A robot's hollow lower arm has two hand openings, one on each side, for pulling cables through. Each needs a removable cover, the same for both.
- Opening: 64 wide, 92 high, corner radius 14.
- Frame round it: flat machined face, about 104 × 132, on the same centre.
- Threads in the frame: four M6, 11 deep, at (±40, ±54) mm from the centre.
- The arm swings at over 100°/s, so nothing may rattle or work loose.
- Dust and splashes; the leads inside have their own sheaths.
- 400 a year.

This is a plain cover, so the aim is the cheapest flat part that stays put. Sheet steel DC01, 3 mm thick, is stiff enough over a 64 × 92 opening not to drum. Laser cutting needs no tool, which suits 400 a year better than a stamping die. Bare DC01 rusts where it is splashed, so the plate is painted all over after cutting.

At 100 × 128 the plate overlaps the opening by 18 on every side and leaves about 2 of the frame showing, so small errors in the casting don't let it overhang. Corners of radius 10 follow the frame.

Four 6.6 holes at (±40, ±54) take M6 screws with thread lock. They lie 10 from the edges, inside the overlap. The plate is symmetrical, so it fits either side of the arm and either way up.

The part in build123d (millimetres):

```python
"""Access plate."""

import math
from collections import namedtuple
from functools import cache
from build123d import *

CUT = Mode.SUBTRACT
PITCH = {3: 0.5, 4: 0.7, 5: 0.8, 6: 1, 8: 1.25, 10: 1.5, 12: 1.75, 16: 2}
TAP_DRILL = {3: 2.5, 4: 3.3, 5: 4.2, 6: 5, 8: 6.8, 10: 8.5, 12: 10.2, 16: 14}
CLEARANCE = {3: 3.4, 4: 4.5, 5: 5.5, 6: 6.6, 8: 9, 10: 11, 12: 13.5, 16: 17.5}
PLATE_T = 3  # all sheet steel
BOX_W = 450
BOX_Z = (8, 203)
HATCH = (244, 132)
ACCESS = (100, 128)
PANEL_L = 144
PANEL_H = (134, 106)
REEL_D = 174
BOX_SCREW_IN = (30, 15)  # from the outer faces to the screws in the back and in the front frame
Socket = namedtuple("Socket", "length y z modules")  # rectangular heavy-duty bulkhead housings, 43 wide; each module's rows of contacts (count, diameter)
POWER_SOCKET = Socket(140, -125, 106, 5 * [[(2, 6)]] + [[(3, 2.5), (3, 2.5)]])
WRIST_SOCKET = Socket(93, -45, 80, 3 * [[(3, 4), (4, 1.6)]])
SIGNAL_SOCKET = Socket(93, 45, 80, 3 * [[(8, 1), (9, 1), (8, 1)]])
AIR_IN = [(175, 70), (175, 140)]
BOARD_AT = (0, 157)
BOARD_HOLES = (88, 34)
HOLDER_AT, LID, LID_WINDOW = (112, 110), (70, 114), (40, 84)  # the cells come out on a lid of their own
CLIP_REACH = 26
LEAD_CLIP_REACH = 11


def outline(corners, plane=Plane.XY):
    """A sketch through corners (u, v), or (u, v, radius) where a corner is rounded."""
    if sum(a[0] * b[1] - a[1] * b[0] for a, b in zip(corners, corners[1:] + corners[:1])) < 0:
        corners = corners[::-1]
    points, bends = [Vector(*c[:2]) for c in corners], []
    for k, corner in enumerate(corners):
        here, radius = points[k], corner[2] if len(corner) > 2 else 0
        back, on = (points[k - 1] - here).normalized(), (points[(k + 1) % len(points)] - here).normalized()
        half = math.radians(back.get_angle(on)) / 2
        run = radius / math.tan(half) if radius else 0
        bends.append((here + back * run, here + (back + on).normalized() * (radius / math.sin(half) - radius) if radius else None, here + on * run))
    with BuildSketch(plane) as sketch:
        with BuildLine():
            for (start, middle, end), following in zip(bends, bends[1:] + bends[:1]):
                if middle is not None:
                    ThreePointArc(start, middle, end)
                if (following[0] - end).length > 1e-6:
                    Line(end, following[0])
        make_face()
    return sketch.sketch


def oblong(u0, u1, v0, v1, r=0):
    return [(u0, v0, r), (u1, v0, r), (u1, v1, r), (u0, v1, r)]


def centred(at, width, height, r=0):
    return oblong(at[0] - width / 2, at[0] + width / 2, at[1] - height / 2, at[1] + height / 2, r)


def lathed(profile):
    """A profile (r, z) or (r, z, radius) revolved about z."""
    with BuildPart() as part:
        revolve(outline(profile, Plane.XZ), Axis.Z)
    return part.part


Drilling = namedtuple("Drilling", "at d depth tap thread pitch sink sink_depth ream", defaults=(0, 0, 0, 0, 0, False))


def tapped(places, m, thread, depth=None):
    return [Drilling(p, TAP_DRILL[m], depth or thread + 3 * PITCH[m], m, thread, PITCH[m]) for p in places]


@cache
def hole_shape(d, depth, mouth, reach):
    top = [(0, 0), (mouth / 2, 0), (mouth / 2, -reach), (d / 2, -reach)] if mouth else [(0, 0), (d / 2, 0)]
    return lathed(top + [(d / 2, -depth), (0, -depth - 0.3 * d)])


def drill(holes):
    add([h.at * hole_shape(h.d, h.depth, h.tap or h.sink, h.thread or h.sink_depth) for h in holes], mode=CUT)


def corners_of(width, height, z=0, at=Location()):
    return [at * Pos(u * width / 2, v * height / 2, z) for u, v in ((-1, -1), (1, -1), (1, 1), (-1, 1))]


def lifted(places, height):
    return [p * Pos(0, 0, height) for p in places]


def within(frame, places):
    return [frame * p for p in places]


HATCH_SCREWS = corners_of(HATCH[0] - 22, HATCH[1] - 22)
BOX_MID, BOX_H = sum(BOX_Z) / 2, BOX_Z[1] - BOX_Z[0]
BOX_SCREW_Y = (-180, 0, 180)
CABLE_PLATE_SCREWS = corners_of(148, 54)
ACCESS_SCREWS = corners_of(ACCESS[0] - 20, ACCESS[1] - 20)
CLAMP_SCREWS = [Pos(-26, 0), Pos(26, 0)]
PANEL_OUTLINE = [(-PANEL_L / 2, -PANEL_H[0] / 2, 12), (PANEL_L / 2, -PANEL_H[1] / 2, 12), (PANEL_L / 2, PANEL_H[1] / 2, 12), (-PANEL_L / 2, PANEL_H[0] / 2, 12)]
PANEL_SCREWS = [Pos(u * (PANEL_L / 2 - 12), v * (h / 2 - 13)) for u, h in zip((-1, 1), PANEL_H) for v in (-1, 1)]
REEL_SCREWS = [Pos(-18, 0), Pos(18, 0)]
Flat = namedtuple("Flat", "outline holes windows taps", defaults=((), ()))
passing = lambda places, m: [(p.position.X, p.position.Y, CLEARANCE[m]) for p in places]
through = lambda places, m: tapped(lifted(places, PLATE_T), m, PLATE_T + 2 * PITCH[m], PLATE_T + 4 * PITCH[m])
on_plate = lambda y, z: Pos(y, z - BOX_MID)
PLATE_SCREWS = [Pos(y, side * (BOX_H / 2 - BOX_SCREW_IN[1])) for side in (1, -1) for y in BOX_SCREW_Y]
SOCKETS = (POWER_SOCKET, WRIST_SOCKET, SIGNAL_SOCKET)
socket_screws = lambda s: corners_of(32, s.length - 10)
SOCKET_SCREWS = [on_plate(s.y, s.z) * place for s in SOCKETS for place in socket_screws(s)]
BOARD_SCREWS = corners_of(*BOARD_HOLES, at=on_plate(*BOARD_AT))
HOLDER_SCREWS, LID_SCREWS = [Pos(0, v) for v in (-34, 34)], corners_of(LID[0] - 15, LID[1] - 15)
LID_AT = on_plate(*HOLDER_AT)
PLATE_EARTH = on_plate(-185, 120)
AIR_THREAD = 14  # M14 x 1 bulkhead fittings
PANEL_AIR, PANEL_SOCKET = [Pos(-27, 26), Pos(-27, -26)], Pos(24, 0)
SHELL_18, SHELL_18_HOLE = 26.97, 29  # MIL-DTL-26482, shell 18: the square of its screws, and the panel's hole
PANEL_SOCKET_SCREWS = corners_of(SHELL_18, SHELL_18, at=PANEL_SOCKET)
LEAD_CLIPS = [Pos(-28, 46 - LEAD_CLIP_REACH) * Rot(0, 0, 90), Pos(-28, 58 + LEAD_CLIP_REACH) * Rot(0, 0, -90)]  # hold the J6 cables on the reel's disc
CLIP_SCREW = Pos(-CLIP_REACH, 98)  # of the conduit's clip
FLATS = {
    "connector_plate": Flat(centred((0, 0), BOX_W, BOX_H, 8),
                            passing(PLATE_SCREWS, 6) + passing(SOCKET_SCREWS, 4) + passing(BOARD_SCREWS, 3) + [(y, z - BOX_MID, AIR_THREAD + 0.5) for y, z in AIR_IN],
                            [centred((s.y, s.z - BOX_MID), 35, s.length - 24, 3) for s in SOCKETS] + [centred(tuple(LID_AT.position)[:2], *LID_WINDOW, 3)],
                            through(within(LID_AT, LID_SCREWS), 4) + through([PLATE_EARTH], 6)),
    "battery_lid": Flat(centred((0, 0), *LID, 6), passing(LID_SCREWS, 4), taps=through(HOLDER_SCREWS, 3)),
    "hatch_plate": Flat(centred((0, 0), *HATCH, 6), passing(HATCH_SCREWS, 6)),
    "access_plate": Flat(centred((0, 0), *ACCESS, 10), passing(ACCESS_SCREWS, 6)),
    "turret_cable_plate": Flat([(-88, -44, 8), (88, -38, 8), (88, 38, 8), (-88, 44, 8)], passing(CABLE_PLATE_SCREWS, 6)),
    "service_panel": Flat(PANEL_OUTLINE, passing(PANEL_SCREWS, 6) + [(p.position.X, p.position.Y, AIR_THREAD + 0.5) for p in PANEL_AIR] + [(PANEL_SOCKET.position.X, 0, SHELL_18_HOLE)],
                          taps=through(PANEL_SOCKET_SCREWS, 3)),
    "clamp_plate": Flat(oblong(-39, 39, -13, 112, 6), passing(CLAMP_SCREWS, 6) + passing([CLIP_SCREW], 5)),
    "reel_disc": Flat(centred((0, 0), REEL_D, REEL_D, REEL_D / 2), passing(REEL_SCREWS, 6), [oblong(-14, 44, 39, 63, 11)], through(LEAD_CLIPS, 4)),
}
plate = FLATS["access_plate"]
thickness = PLATE_T

with BuildPart() as sheet:
    with BuildSketch():
        add(outline(plate.outline))
        for x, y, d in plate.holes:
            with Locations((x, y)):
                Circle(d / 2, mode=CUT)
        for window in plate.windows:
            add(outline(window), mode=CUT)
    extrude(amount=thickness)
    if plate.taps:
        drill(plate.taps)

result = sheet.part
```
